Design the uppermost piece of a leg for a table-top display stand. Four legs splay out from a head and carry a suspended ball. Take the face on the head as z = 0, with z running down the leg. The head has a 14 mm spot face there. The next leg piece, a 12 mm round, begins at z = 95 and should run on flush. At both ends the link is a bought M10 x 1 threaded tube, 20 mm long, half of it in each piece. Each leg carries 11 N. If the feet slip, that becomes a bending moment of 2.8 N m at the head. The stand is taken apart for travel and used indoors, in view of the public. We need 20 a year.

The bending moment at the upper thread governs; 11 N along the leg is nothing. I take 6061-T6 tube, 12 mm outside to run flush with the next piece, and 9 mm inside, which is already the core size for M10 x 1. So the tube needs no boring: it is faced to 95 mm on the lathe, tapped at both ends and painted black.

Each thread is 12 mm deep for the 10 mm of connector that enters, so the faces meet before the thread runs out. The weakest section is the threaded one, 12 mm outside and 10 inside, with a modulus of 88 mm³. There 2.8 N m gives 32 MPa, against a yield of about 240. The outer edges get 0.3 mm chamfers, so that they don't cut hands or chip the paint at the joint.

The model, in build123d:

```python
"""Top section."""

from build123d import *

LEG_TAP = (10, 1, 12, 14)
LEAD_IN = 0.3
LEG_D = 12
LEG_BORE = 9
LEG_TOP_L = 95
LEG_THREAD, LEG_PITCH = LEG_TAP[:2]
Z = Vector(0, 0, 1)
BOTTOM, TOP = (Align.CENTER, Align.CENTER, Align.MIN), (Align.CENTER, Align.CENTER, Align.MAX)


def at(point, z=Z, x=None):
    """A place: its origin, the way of its z axis and of its x axis."""
    return Location(Plane(Vector(point), x_dir=x, z_dir=z))


def ring(bore, outside, wide, edge=0):
    with BuildPart() as part:
        Cylinder(outside / 2, wide, align=BOTTOM)
        if edge:
            chamfer(part.edges().filter_by(GeomType.CIRCLE), edge)
        if bore:
            Hole(bore / 2)
    return part.part


length = LEG_TOP_L
tapped = True

with BuildPart() as tube:
    add(ring(LEG_BORE, LEG_D, length, LEAD_IN))
    with Locations(at((0, 0, 0), -Z), *[Pos(0, 0, length)] * tapped):
        Cylinder(LEG_THREAD / 2, LEG_TAP[2], align=TOP, mode=Mode.SUBTRACT)

result = tube.part
```
